A hand-held rescue tool spreads, cuts and pulls with two identical crossing blades, 1,000 a year. Datum is the pivot axis, with y along the tool's centre line to the tips and x outward. A 34 mm bolt holds the blades with 0.1 mm between their shear faces, between 72 mm thrust washers 37.1 mm apart; fork cheeks outside these reach 50 mm from the pivot, and on backwards. At x 88, y -35 a 22 mm pin joins the blade to two links with round ends of 20 mm radius, 18.4 mm apart about the shear plane. They turn it with up to 19 kNm closing and 13 kNm opening. It swings out 49°, and the tips must then be 360 mm apart. It must shear 30 mm mild steel bar near the pivot, grip torn sheet inside and outside the tips, and offer a 16 mm chain hole.

The blade has to be a lever, a shear and a gripping jaw at once. I cut it from 42CrMo4 plate, mill it, harden it to 52 HRC, then grind shear face and bores, since hardening distorts them.

The body is 21 mm thick. The hub is cut down to 18.5 mm for washer and cheek, and the ear is 18 mm, centred on the shear plane between its links. The tip is 42 mm thick, so the two tips meet and can't slide past each other. Its nose lies about 270 mm from the pivot, which opens the pair to about 415 mm.

The edge passes the centre line by 3 mm. A notch of 20 mm radius and thirteen serrations keep a bar from sliding out, and the 45° bevel leaves a 4 mm land behind the edge. Teeth on the back bite when spreading; their roots are R5 where the blade bends and R3.2 at the tip. A 4 mm pocket saves mass.

The model, in CadQuery:

```python
"""Blade."""

from math import acos, atan2, cos, degrees, dist, hypot, radians, sin, sqrt
import cadquery as cq

PIVOT_D = 34
PIN_D = 22
BLADE_T, HUB_T, HUB_R, SHEAR_Z = 21, 18.5, 40, 0.05
EAR, EAR_R, EAR_T = (88, -35), 21, 18
HEEL = (111, -20)
BACK_FROM, BACK_TO, BACK_TEETH = (101, 16), (62, 138), 11
NECK_CRESTS, SHOULDER_CRESTS = [(60, 149), (59, 160)], [(58, 169), (58, 181), (58, 195)]
TIP_CRESTS = [SHOULDER_CRESTS[-1], (50, 207), (43, 217), (37, 227), (32, 235), (28, 242), (24, 249), (20, 256)]
BACK_DEPTH, BACK_ROOT_R = 0.26, 5  # depth as a share of the pitch; shallow and round where the blade bends most
TIP_DEPTH, TIP_ROOT_R = 0.4, 3.2  # round roots
JAW_X, JAW_FROM, JAW_TO, NOSE, NOSE_R = 2.5, 228, 263, [(12, 267), (5, 271)], 5
JAW_TEETH, JAW_PITCH, JAW_DEPTH = 11, 3, 1
EDGE_X, EDGE_TO, NOTCH_R, NOTCH_DEPTH = -3, 196, 20, 1.7  # the notch at the root holds a bar of 40
SERRATIONS, SERRATION_FROM, SERRATION_PITCH, SERRATION_R, SERRATION_DEPTH = 13, 69, 9.5, 6.5, 1.5
BEVEL_X, BEVEL_FROM, BEVEL_TO = -7, 64, 186  # foot of the 45 degree bevel
TIP_HOLE, TIP_HOLE_D = (28, 206), 16
TIP_STEP, TIP_STEP_R = [(JAW_X, JAW_FROM + JAW_PITCH + JAW_DEPTH), (25, 188), (62, 197)], 3  # the step blends into the shoulder tooth, clear of the roots
BOSS_STEP = [(122, -1), (38, 29), (64, -65)]
RECESS_R, RECESS_LINE = 52.5, [(49.5, 16.5), (92, -20)]
POCKET, POCKET_R, POCKET_DEPTH = [(25, 171), (25, 60), (51, 45), (65, 14), (85, 22), (42, 171)], 7, 4
FLOOR_R = 1.5
RELIEF, RELIEF_R, RELIEF_DEPTH = [(11, 176), (8, 58), (24, 36), (94, 9), (55, 137), (50, 191)], 6, 1
LINK_R = 20


def turned(*corners):
    """A solid about Z through (diameter, z) corners."""
    section = cq.Workplane("XZ").polyline([(d / 2, z) for d, z in corners]).close()
    return section.revolve(360, (0, 0, 0), (0, 1, 0))


def rounded(corners, radius, floor, height):
    return (
        cq.Workplane(origin=(0, 0, floor))
        .polyline(corners).close()
        .extrude(height)
        .edges("|Z").fillet(radius)
    )


def toothed(crests, depth):
    """Crests, with a root between each two."""
    points = [crests[0]]
    for (x0, y0), (x1, y1) in zip(crests, crests[1:]):
        points += [((x0 + x1) / 2 - depth * (y1 - y0), (y0 + y1) / 2 + depth * (x1 - x0)), (x1, y1)]
    return points


def on_circle(centre, radius, bearing):
    return (centre[0] + radius * cos(radians(bearing)), centre[1] + radius * sin(radians(bearing)))


def blade_blank():
    (x0, y0), (x1, y1) = BACK_FROM, BACK_TO
    crests = [(x0 + (x1 - x0) * k / BACK_TEETH, y0 + (y1 - y0) * k / BACK_TEETH) for k in range(BACK_TEETH + 1)]
    back = toothed(crests + NECK_CRESTS, BACK_DEPTH)
    shoulder, tip = toothed(SHOULDER_CRESTS, BACK_DEPTH), toothed(TIP_CRESTS, TIP_DEPTH)
    belly = degrees(atan2(EAR[1], EAR[0]) - atan2(sqrt(hypot(*EAR) ** 2 - (HUB_R - EAR_R) ** 2), HUB_R - EAR_R))
    notch = degrees(acos((EDGE_X + NOTCH_DEPTH - NOTCH_R) / (HUB_R + NOTCH_R)))
    notch_centre = on_circle((0, 0), HUB_R + NOTCH_R, notch)
    lip_bearing = degrees(acos(1 - NOTCH_DEPTH / NOTCH_R))
    root, lip = on_circle((0, 0), HUB_R, notch), on_circle(notch_centre, NOTCH_R, lip_bearing)
    hub, ear_in, ear_out = on_circle((0, 0), HUB_R, belly), on_circle(EAR, EAR_R, belly), on_circle(EAR, EAR_R, -15)
    blank = (
        cq.Workplane(origin=(0, 0, -BLADE_T))
        .moveTo(*lip)
        .threePointArc(on_circle(notch_centre, NOTCH_R, (lip_bearing + notch - 180) / 2), root)
        .threePointArc((-HUB_R, 0), hub)
        .lineTo(*ear_in)
        .threePointArc(on_circle(EAR, EAR_R, (belly - 15) / 2), ear_out)
        .polyline(
            [HEEL, *back, *shoulder, *tip[1:], *NOSE, (JAW_X, JAW_TO), (JAW_X, JAW_FROM), (EDGE_X, EDGE_TO)],
            includeCurrent=True,
        )
        .close()
        .extrude(2 * BLADE_T)
    )
    for corners, radius in ((back[1::2] + shoulder[1::2], BACK_ROOT_R), (tip[1::2], TIP_ROOT_R), (NOSE, NOSE_R)):
        blank = (
            blank.edges("|Z")
            .filter(lambda e: any(dist((e.Center().x, e.Center().y), c) < 0.01 for c in corners))
            .fillet(radius)
        )
    serrations = (
        cq.Workplane(origin=(0, 0, -BLADE_T - 1))
        .pushPoints([
            (EDGE_X + SERRATION_DEPTH - SERRATION_R, SERRATION_FROM + k * SERRATION_PITCH) for k in range(SERRATIONS)
        ])
        .circle(SERRATION_R)
        .extrude(2 * BLADE_T + 2)
    )
    return blank.cut(serrations)


def beyond(step, top):
    """What lies beyond a step of the shear face, from top down."""
    (x0, y0), (x, y), (x1, y1) = step
    corners = [
        (x + (x0 - x) * a + (x1 - x) * b, y + (y0 - y) * a + (y1 - y) * b)
        for a, b in ((0, 0), (0, 3), (3, 3), (3, 0))
    ]
    return (
        cq.Workplane(origin=(0, 0, top))
        .polyline(corners).close()
        .extrude(-3 * BLADE_T)
        .edges(cq.selectors.NearestToPointSelector((x, y, top - 1.5 * BLADE_T)))
        .fillet(6)
    )


def hub_recess():
    line = cq.Workplane(origin=(0, 0, HUB_T)).polyline(
        [(0, -75), (RECESS_LINE[1][0], -75), *RECESS_LINE[::-1], (0, 0)]
    ).close().extrude(BLADE_T + 1)
    return cq.Workplane(origin=(0, 0, HUB_T)).circle(RECESS_R).extrude(BLADE_T + 1).union(line)


def link_recess():
    return (
        cq.Workplane(origin=(EAR[0], EAR[1] - LINK_R * sqrt(2), EAR_T / 2))
        .polygon(4, (4 * LINK_R + 4) * sqrt(2))
        .extrude(BLADE_T + 1)
        .edges("|Z").fillet(LINK_R + 2)
    )


blade = blade_blank()

for y, step, radius in ((BEVEL_TO + 100, TIP_STEP, TIP_STEP_R), (-BEVEL_FROM, BOSS_STEP, FLOOR_R)):
    room = (
        cq.Workplane(origin=(0, y, SHEAR_Z))
        .rect(900, 400)
        .extrude(-(BLADE_T + 1))
        .cut(beyond(step, BLADE_T))
    )
    blade = blade.cut(room.faces(">Z").edges().fillet(radius))
blade = blade.cut(beyond(BOSS_STEP, -EAR_T / 2))

pocket = rounded(POCKET, POCKET_R, BLADE_T - POCKET_DEPTH, BLADE_T + 1)
for recess in (hub_recess(), link_recess(), pocket):
    blade = blade.cut(recess.faces("<Z").edges().fillet(FLOOR_R))
relief = rounded(RELIEF, RELIEF_R, RELIEF_DEPTH, -(BLADE_T + 1))
blade = blade.cut(relief.faces(">Z").edges().fillet(FLOOR_R))

# Bevel of the cutting edge
bevel_end = turned((0, 0), (2 * BLADE_T + 2, BLADE_T + 1), (0, BLADE_T + 1))
for y in (BEVEL_FROM, BEVEL_TO):
    blade = blade.cut(bevel_end.translate((BEVEL_X, y, 0)))
bevel = (
    cq.Workplane("XZ", origin=(0, BEVEL_TO, 0))
    .polyline([(BEVEL_X, 0), (BEVEL_X + BLADE_T + 1, BLADE_T + 1), (BEVEL_X, BLADE_T + 1)])
    .close()
    .extrude(BEVEL_TO - BEVEL_FROM)
)
blade = blade.cut(bevel)

# Gripping teeth of the jaw, and the holes
through = cq.Workplane(origin=(0, 0, -BLADE_T - 1))
jaw_teeth = (
    through.pushPoints([(JAW_X, JAW_FROM + (k + 1) * JAW_PITCH) for k in range(JAW_TEETH)])
    .polygon(4, 2 * JAW_DEPTH)
    .extrude(2 * BLADE_T + 2)
)
blade = blade.cut(jaw_teeth)
for (x, y), d in (((0, 0), PIVOT_D), (EAR, PIN_D), (TIP_HOLE, TIP_HOLE_D)):
    hole = cq.Workplane(origin=(x, y, -BLADE_T - 1)).circle(d / 2).extrude(2 * BLADE_T + 2)
    blade = blade.cut(hole)

result = blade
```
